Behind the armature core of a 180 V motor the coils' end turns lie round a bare steel shaft. This part keeps them off it, and also sets where the commutator stops. One a motor, 10,000 a year.

Distances run rearward from the core's rear face.

- Shaft: 16 mm thick as far as 27.5 mm, then 15.03 mm. The part goes on from the rear, after the core.
- Commutator: pressed on next, from the rear. The front face of its resin hub, bored 15 mm, must stop at 31.5 mm. Its live copper bars reach forward to 27.5 mm, in a ring 25 mm across inside.
- End turns: they cover the first 18 mm and are wound straight onto this part.

The finished armature is varnished and baked. It runs at 2,500 rpm and an estimated 115 °C.

It has two jobs, insulator and spacer, and a plain tube does both. Filament-wound glass-resin tube insulates, and it does not soften when the varnish is baked or creep under the commutator's push. Sawing it to length needs no tool of its own.

The length, 31.5 mm, is the working size. The hub is pressed up until it meets the tube, whose other end rests on the core. The hub thus stops 4 mm short of the shaft's 16 mm step, and the tube alone decides its place.

The bore is 16.1 mm, so the tube slides over the shaft with 0.05 mm a side, which the varnish fills.

The outside is 20 mm. That gives a wall of 1.95 mm under the wires and a ring of 110 mm² for the hub to bear on. It also leaves 2.5 mm of air between the tube and the live bars that reach over its end.

The part in CadQuery (millimetres):

```python
"""Rear shaft insulator. The commutator is pressed home against it.

CORE_X (the core's rear face) and COMM_X (the commutator's rear end) are measured
from the gearmotor's mounting face, with forward positive. The tube itself starts
at z = 0, and its two ends are alike.
"""

import cadquery as cq

WAIST_D = 16
CORE_X = -220
INSULATOR_D = 20
INSULATOR_PLAY = 0.1
COMM_X = -268.5
COMM_HUB_L = 17

REAR_INSULATOR_L = CORE_X - COMM_X - COMM_HUB_L

od = INSULATOR_D
bore = WAIST_D + INSULATOR_PLAY
length = REAR_INSULATOR_L

result = cq.Workplane("XY").circle(od / 2).circle(bore / 2).extrude(length)
```
